The round suction shroud of a hull crawler has a lid that is lifted for service. Two ribs, at 30° and 150° round it, should guide the lid back to its place and keep staging tubes off the thin wall below.

Radii are from the shroud's axis, heights from the lid's top.
- Lid: radius 154 mm, 6 mm thick.
- Ring under it: inside radius 120, outside 162 mm, from -7.6 to -13.6 mm. It has M5 threads at radii 130 and 145 mm, with clear holes in the lid above.
- Shroud wall: outside radius 160 mm. Bottom rim: radius 174 mm, top at -92 mm.
- Tyres run nearby, so stay within 180 mm radius.
- A staging tube may press inward with 400 N at the lower end.
- Wet and salty. 400 a year.

The rib has to hold on to the lid and reach down past the ring, so it is an L cut from 10 mm plate and set on edge. Laser cutting gives the whole outline. Only two 5.5 mm holes are left to drill, down through the edge of the short leg, which is 12 mm high. Long M5 screws through them also hold the lid to its ring.

The long leg's inner edge is at 162.5 mm radius, 0.5 mm outside the ring. Going down, the two legs find the ring's edge and centre the lid from side to side. The leg reaches out to 174 mm, flush with the rim, and ends 5 mm above it.

A tube's push bends the leg from its corner with the short leg, 87 mm up. At the ring's height the leg gives only about 0.2 mm, so the 0.5 mm stays open and the ring doesn't help. With 11.5 mm of depth that is 400 x 87 / 220 = 158 MPa, under six tenths of what 6061-T6 bears. A 7 mm leg would see 426 MPa and bend for good.

The model, in CadQuery:

```python
"""Lid guide. A rib that centres the lid and fends off staging; x runs from the shroud's centre, y up from the lid."""

import cadquery as cq

CLEAR = {3: 3.4, 4: 4.5, 5: 5.5, 6: 6.6, 8: 9, 10: 11}
RIM_R = 174
RIM_Z = 22
RIM_T = 6
LID_Z = 114
LID_T = 6
LID_TOP = LID_Z + LID_T
TOP_RING_R = 162
TOP_RING_IN = 120
LID_PCD = 260
GUIDE_SCREW_R = 145
GUIDE_T = 10
GUIDE_H = 12


def prism(corners, thickness):
    """A polygon extruded evenly about XY; a third number rounds that corner."""
    body = cq.Workplane("XY").polyline([c[:2] for c in corners]).close().extrude(thickness / 2, both=True)
    for x, y, r in (c for c in corners if len(c) > 2):
        body = body.edges(cq.selectors.NearestToPointSelector((x, y, 0))).fillet(r)
    return body


inner, foot = TOP_RING_R + 0.5, RIM_Z + RIM_T + 5 - LID_TOP
guide = prism([(TOP_RING_IN, 0), (inner, 0, 3.5), (inner, foot, 2), (RIM_R, foot, 4), (RIM_R, GUIDE_H, 10), (TOP_RING_IN, GUIDE_H, 4)], GUIDE_T)
holes = (
    cq.Workplane("XZ", origin=(0, GUIDE_H, 0))
    .pushPoints([(x, 0) for x in (LID_PCD / 2, GUIDE_SCREW_R)])
    .circle(CLEAR[5] / 2)
    .extrude(GUIDE_H)
)

result = guide.cut(holes)
```
